Two of these hold the boom's pivot bolt at the top of a 2 t workshop crane's mast, one on each side.

Take the pivot axis as datum. The mast is a rectangular steel tube, 60 mm wide and 100 mm deep with 10 mm corner radii, leaning back 7.5°. Its rear face passes 36 mm behind the pivot, and its square-cut top ends 95 mm below it, measured along the mast. The pivot is an M20 bolt that clamps a sleeve between the cheeks; the gap is the mast's width. The boom's underside sweeps round the pivot at a distance of 137 mm.

At rated load the boom pulls the bolt upward with 40 kN, shared by the two cheeks. A 150% proof load must leave no set. Indoor use, damp. 4,000 a year.

Each cheek takes 20 kN upward from the bolt and passes it into the side of the mast. I use 10 mm S355 plate, laser-cut, welded on and coated with the frame. Bearing under the bolt decides the thickness: 20 kN / (20 x 10) = 100 MPa, or 150 MPa at proof load.

The outline is a parallelogram that follows the mast's lean and is as deep as the mast. Its long edges therefore lie over the tube's rounded corners, which gives a natural groove for the weld. The plate runs 250 mm below the pivot, so about 158 mm of it overlaps the mast.

The hole is 20.5 mm for the M20 bolt, with 26 mm of plate left behind it. The top edge is 46 mm above the pivot and the corners are rounded to 18 mm, well inside the boom's 137 mm sweep.

The part in FreeCAD (millimetres):

```python
"""Head cheek."""

from math import radians, tan
import FreeCAD as App
import Part
from FreeCAD import Vector

MAST_H = 100
THICK = 10
HOLE = {6: 6.5, 8: 8.5, 10: 11, 12: 12.5, 16: 16.5, 20: 20.5}  # for bolts and pins
FLOOR = 64
LEAN = 7.5
MAST_X = -61
HEAD_Z, HEAD_R = (1542, 1838), 18
PIVOT = Vector(-252, 0, 1792)


def slope(angle):
    return tan(radians(angle))


def mast_rear(z):
    return MAST_X - (z - FLOOR) * slope(LEAN)


def plate(thickness, corners, holes=()):
    """A cut plate about z = 0, from corners (x, y, radius) and holes (x, y, diameter)."""
    points = [Vector(x, y, -thickness / 2) for x, y, _ in corners]
    outline = Part.makePolygon(points + points[:1])
    p = Part.Face(outline).extrude(Vector(0, 0, thickness))
    for x, y, radius in corners:
        if radius:
            middle = Vector(x, y, 0)
            edge = min(p.Edges, key=lambda e: e.CenterOfMass.distanceToPoint(middle))
            p = p.makeFillet(radius, [edge])
    for x, y, d in holes:
        p = p.cut(Part.makeCylinder(d / 2, thickness + 2, Vector(x, y, -thickness / 2 - 1)))
    return p


def corner(z, ahead):
    return mast_rear(z) + ahead - PIVOT.x, z - PIVOT.z, HEAD_R


low, high = HEAD_Z

result = plate(
    THICK,
    [corner(low, 0), corner(low, MAST_H), corner(high, MAST_H), corner(high, 0)],
    [(0, 0, HOLE[20])],
)
Part.show(result)
```
